On the 35 mm carbon tubes of an underwater camera rig, two 5 mm cables must be held parallel to the tube, side by side and 29 mm from its axis, and at some places the same fitting must anchor a foam float. The float's M6 bolt comes down square to the tube, 90° round from the cables, and its sleeve seats 32 mm from the tube's axis, in a pocket 48 mm long across the tube and 28 mm along it; allow 50 N of lift on each bolt. The fitting must be set anywhere along the tube without drilling it, and let cables be changed by hand in sea water; we need 24 a year.

A grip, a bolt seat and a cable clip point three ways, and at 24 a year a mould would not pay. I print the collar in PA12, which is springy enough for the clip and doesn't corrode against carbon.

The ring is 48 mm outside and 20 mm wide, with a wall of about 6.5 mm. A 2 mm slit opposite the float's boss is closed by an M4 screw into an insert, so the collar grips the tube anywhere.

The boss ends at 32 mm and takes an M6 insert. Its flange sits in a recess at the top, so the float's sleeve bears on the flange and tightening can't draw the insert out.

The clip's pocket is 6.5 × 12.5 mm, room for both cables. Its mouth is 4.4 mm wide, so a 5 mm cable must be pressed through and then stays in. Every collar has all three features, which keeps it to one part.

CAD program (CadQuery, mm):

```python
"""Tube collar."""

import cadquery as cq

TUBE_SEAT = 35.06
COLLAR_D, COLLAR_W, COLLAR_BOSS, CLIP_Y = 48, 20, 32, 29
INSERT_HOLE = 8
INSERT_L = 10
INSERT_FLANGE = 12
CLEAR = {3: 3.4, 4: 4.5, 5: 5.5, 6: 6.6, 8: 8.4}


def rounded_block(x, y, length, width, r):
    return (
        cq.Workplane("XY")
        .box(length, width, COLLAR_W)
        .edges("|Z")
        .fillet(r)
        .translate((x, y, 0))
    )


def insert_hole(body, face):
    """For a flanged insert, melted in flush: what is screwed on bears on the flange, so tightening can't draw it out."""
    return (
        body.faces(face)
        .workplane(origin=(0, 0, 0))
        .cboreHole(INSERT_HOLE, INSERT_FLANGE, 1, INSERT_L + 1)
    )


def make_tube_collar():
    """A pinch collar round z, with a boss for the float's bolt (+y) and a clip for two cables (+x)."""
    collar = (
        cq.Workplane("XY")
        .circle(COLLAR_D / 2)
        .extrude(COLLAR_W / 2, both=True)
        .union(rounded_block(0, COLLAR_BOSS / 2, 18, COLLAR_BOSS, 2))
        .union(rounded_block(0, -22, 22, 22, 3))
        .union(rounded_block(CLIP_Y - 2, 0, 17, 18, 4))
        .cut(cq.Workplane("XY").circle(TUBE_SEAT / 2).extrude(COLLAR_W, both=True))
        .cut(cq.Workplane("XY").box(2, 20, COLLAR_W).translate((0, -26, 0)))
        .cut(rounded_block(CLIP_Y, 0, 6.5, 12.5, 3))
        .cut(cq.Workplane("XY").box(8, 4.4, COLLAR_W).translate((CLIP_Y + 5, 0, 0)))
    )
    collar = insert_hole(collar, ">Y")

    pinch = cq.Workplane("YZ", origin=(0, -26.5, 0))
    return (
        collar
        .cut(pinch.circle(CLEAR[4] / 2).extrude(12))
        .cut(pinch.circle(5 / 2).extrude(-12))  # M4 insert
    )


result = make_tube_collar()
```
